A small toothed wheel is needed for the second reduction of a micro servo with metal gears, 50,000 a year.
- It meshes with an 8-tooth acetal pinion: module 0.3, 20 degrees, profile shift +0.5, tip 3.24 mm, centres 6 mm, ratio 4:1. Some backlash must remain.
- Room for it: 0.9 mm of height with running gaps already taken off, inside a 10.4 mm circle.
- It is pressed for good onto a bronze pinion, from that pinion's foot end. The seat is 8 stub teeth of module 0.3, shift +0.54, turned to 2.7 mm across, with roots at 1.97 mm and 0.9 mm long.
- That pinion runs on a shaft in a 1.3 mm bore with 0.02 mm of play, so the joint must not squeeze its hub.
- It passes 20 mN m at stall.

Ratio and centres settle the teeth: 32 of module 0.3, with a shift of -0.5 that cancels the pinion's, so the pair sits at exactly 6 mm. The tips are at 9.95 mm, and 0.03 mm comes off these teeth for backlash. Brass turns and hobs cleanly from bar.

The hole is where the thought goes. A plain round press fit would bear on the stub teeth's tips and push inwards on a thin hub. Instead, the hole is broached to the teeth's own shape. It grips each tooth by 0.03 to 0.05 mm, taken over both flanks, as straight cuts stand in for their curve, and stays clear elsewhere, by 0.1 mm at the tips and 0.14 at the roots. Torque then passes from flank to flank and doesn't depend on friction.

A 0.15 mm lead on one face starts the press. The wheel is flat and 0.9 mm thick throughout.

CAD program (CadQuery, mm):

```python
"""Wheel 2."""

import math
import cadquery as cq


def tan(angle):
    return math.tan(math.radians(angle))


def sin(angle):
    return math.sin(math.radians(angle))


def cos(angle):
    return math.cos(math.radians(angle))


STAGE_2 = dict(module=0.3, pinion=8, wheel=32, shifts=(0.5, -0.5), tips=(3.24, 9.95), backlash=0.03)  # 10:38 at module 0.25 needs a finer hob
STAGE_3 = dict(module=0.3, pinion=8, wheel=31, shifts=(0.54, 0), tips=(3.26, 9.94), backlash=0.03)
PRESSURE_ANGLE = 20
PINION_ROOT_ROUND, WHEEL_ROOT_ROUND = 0.15, 0.45  # how high the root's arc rises, in modules


def pinion_of(stage):
    return dict(module=stage["module"], teeth=stage["pinion"], shift=stage["shifts"][0], tip=stage["tips"][0], thinning=0, rounding=PINION_ROOT_ROUND)


def wheel_of(stage):
    return dict(module=stage["module"], teeth=stage["wheel"], shift=stage["shifts"][1], tip=stage["tips"][1], thinning=stage["backlash"], rounding=WHEEL_ROOT_ROUND)


WHEEL_2_T = 0.9
STUB_2_D = 2.7
STUB_GRIP = 0.03
STUB_TIP_PLAY = 0.1
WHEEL_2_HOLE = 2.25
WHEEL_LEAD = 0.15


def polar(radius, angle):
    return radius * cos(angle), radius * sin(angle)


def flank(gear, radius, side, tooth):
    """The point of a tooth's flank at that radius: an involute, and radial below the base circle."""
    pitch_r = gear["module"] * gear["teeth"] / 2
    thickness = gear["module"] * (math.pi / 2 + 2 * gear["shift"] * tan(PRESSURE_ANGLE)) - gear["thinning"]
    at_pitch, here = (math.acos(min(pitch_r * cos(PRESSURE_ANGLE) / r, 1)) for r in (pitch_r, radius))
    half = thickness / (2 * pitch_r) + math.tan(at_pitch) - at_pitch - math.tan(here) + here
    return polar(radius, tooth * 360 / gear["teeth"] + side * math.degrees(half))


def toothed(gear):
    """A gear's outline, with a tooth on +X and rounded roots."""
    module, teeth, tip_r = gear["module"], gear["teeth"], gear["tip"] / 2
    root_r = module * (teeth / 2 - 1.25 + gear["shift"])
    round_r = root_r + module * gear["rounding"]
    start_r = max(module * teeth / 2 * cos(PRESSURE_ANGLE), round_r)
    radii = [start_r + (tip_r - start_r) * share for share in (0, 0.1, 0.3, 0.65, 1)]
    outline = cq.Workplane("XY").moveTo(*flank(gear, round_r, -1, 0))
    for tooth in range(teeth):
        rise = [flank(gear, radius, -1, tooth) for radius in radii]
        fall = [flank(gear, radius, 1, tooth) for radius in reversed(radii)]
        if start_r > round_r:
            outline = outline.lineTo(*rise[0])
        outline = (
            outline.threePointArc(rise[1], rise[2])
            .threePointArc(rise[3], rise[4])
            .threePointArc(polar(tip_r, tooth * 360 / teeth), fall[0])
            .threePointArc(fall[1], fall[2])
            .threePointArc(fall[3], fall[4])
        )
        if start_r > round_r:
            outline = outline.lineTo(*flank(gear, round_r, 1, tooth))
        outline = outline.threePointArc(polar(root_r, (tooth + 0.5) * 360 / teeth), flank(gear, round_r, -1, tooth + 1))
    return outline.close()


def socket_corners(stage, stub, hole):
    """The corners of a wheel's broached hole: tight on the flanks of the pinion's stub teeth and clear of their tips and roots, so that the press leaves the pinion's bore alone."""
    gear = pinion_of(stage) | {"thinning": STUB_GRIP}
    radii = (hole / 2, (hole + stub) / 4, stub / 2 + STUB_TIP_PLAY)
    return [flank(gear, radius, side, tooth) for tooth in range(gear["teeth"]) for side in (-1, 1) for radius in radii[::-side]]


def bore(diameter, depth, lead):
    """A round hole's solid, from z = 0 up to its mouth, with a lead-in."""
    radius = diameter / 2
    return (
        cq.Workplane("XZ")
        .polyline([(0, 0), (radius, 0), (radius, depth - lead), (radius + lead, depth), (0, depth)])
        .close()
        .revolve(360, (0, 0), (0, 1))
    )


stage = STAGE_2
thickness = WHEEL_2_T
next_stage = STAGE_3
stub = STUB_2_D
hole = WHEEL_2_HOLE

socket = cq.Workplane("XY").polyline(socket_corners(next_stage, stub, hole)).close().extrude(thickness)

result = (
    toothed(wheel_of(stage))
    .extrude(thickness)
    .cut(socket)
    .cut(bore(hole, thickness, WHEEL_LEAD))
)
```
